Caretakers change the wheel of this key cutter themselves. Until they do, the wheel's nut and the spindle's end must be covered by something that comes off without a tool.

Origin at the wheel's centre: x rearward, y along the spindle toward the nut, z up. The nut is 14.3 mm across flats and the spindle ends at y = 21. The head's cover has a flat top at z = 40, from y = −61 to its open edge at y = 25, with an M4 thread for a thumb screw at (1, −49). A round plate stands behind at x = 52.

A key's bow passes beside the wheel while its blade is cut, and a wide one reaches back to x = −12; leave it free. There is no load but chips and the odd knock from a hand. Quantity: 150 a year.

A lid with one lip covers the top and the open side, and one thumb screw frees it. I laser-cut it from 1.5 mm DC01, deburr all its edges, fold it once and powder coat it. The deburring gives the hand a clean edge; the coat alone would lie thin on a sharp one.

The top lies on the cover from y = −56, past the screw's 4.5 mm hole, to the fold. The lip's inner face is at y = 26.7. That is 1.7 mm off the cover's edge, so the 1.5 mm inside radius of the fold doesn't ride on it, and 5.7 mm clear of the spindle's end.

The lip hangs to z = −15, about 7 mm below the nut. Front to back the guard runs from x = −9 to 51.8. The nut's corners sweep to x = −8.3, so a front edge at x = −5.5 would leave 2.8 mm of it turning in the open. At x = −9 the edge covers the nut and still keeps 3 mm from the widest bow; the price is that the front of the wheel stays visible from the side. The rear edge comes within 0.2 mm of the round plate and leaves little gap for chips.

The screw's grip alone is not enough to keep the guard from turning. The lip is 77 mm from the screw, and a knock that turns it forward by little more than 2° uses up those 3 mm. So the guard has a second 4.5 mm hole, at (41, −49), that drops over a pin in the cover. I ask the cover's designer for that pin: 4 mm thick, clinched, and standing 3 mm above the cover's top. With it the lip has about 1 mm of play, which leaves 2 mm to the widest bow, and the guard still lifts off after one screw. Until the cover has its pin, only the screw's grip holds the guard straight.

CAD program (FreeCAD, mm):

```python
"""Cutter guard. Lifts off to free the wheel's nut."""

import math

import FreeCAD as App
import Part
from FreeCAD import Vector


CLEAR = {3: 3.4, 4: 4.5, 5: 5.5, 6: 6.6, 8: 9}
SHEET = 1.5
SEAM = 0.2
PLATE_X = 52
COVER_Y = (-61, 25)
COVER_Z = (-31.5, 40)
GUARD_X, GUARD_Y, GUARD_LOW = -9, -56, -15  # the front edge covers the nut's corners, which sweep to -8.3
THUMB_SCREW = [Vector(1, -49, COVER_Z[1] + SHEET)]
GUARD_PIN = [Vector(41, -49, COVER_Z[1] + SHEET)]  # for a 4 mm pin that the cover still needs, to keep the guard from turning
DOWN = Vector(0, 0, -1)


def drill(shape, places, d, depth):
    return shape.cut([Part.makeCylinder(d / 2, depth, place, DOWN) for place in places])


def folded(x, y, z, end_y, low_z, t=SHEET):
    """The section of folded sheet: the outer faces meet at y, z, and the inside radius equals t."""
    bend_y, bend_z = y - 2 * t, z - 2 * t

    def bend(radius):
        mid = radius * math.sqrt(0.5)
        return (
            Vector(x, bend_y + radius, bend_z),
            Vector(x, bend_y + mid, bend_z + mid),
            Vector(x, bend_y, bend_z + radius),
        )

    outer, inner = bend(2 * t), bend(t)
    outer_low, inner_low = Vector(x, y, low_z), Vector(x, y - t, low_z)
    outer_end, inner_end = Vector(x, end_y, z), Vector(x, end_y, z - t)
    edges = [
        Part.LineSegment(outer_low, outer[0]).toShape(),
        Part.Arc(*outer).toShape(),
        Part.LineSegment(outer[2], outer_end).toShape(),
        Part.LineSegment(outer_end, inner_end).toShape(),
        Part.LineSegment(inner_end, inner[2]).toShape(),
        Part.Arc(*reversed(inner)).toShape(),
        Part.LineSegment(inner[0], inner_low).toShape(),
        Part.LineSegment(inner_low, outer_low).toShape(),
    ]
    return Part.Face(Part.Wire(edges))


y, z = COVER_Y[1] + 2 * SHEET + SEAM, COVER_Z[1] + SHEET
guard = folded(GUARD_X, y, z, GUARD_Y, GUARD_LOW).extrude(Vector(PLATE_X - SEAM - GUARD_X, 0, 0))
guard = drill(guard, THUMB_SCREW + GUARD_PIN, CLEAR[4], SHEET)

result = guard
Part.show(result)
```
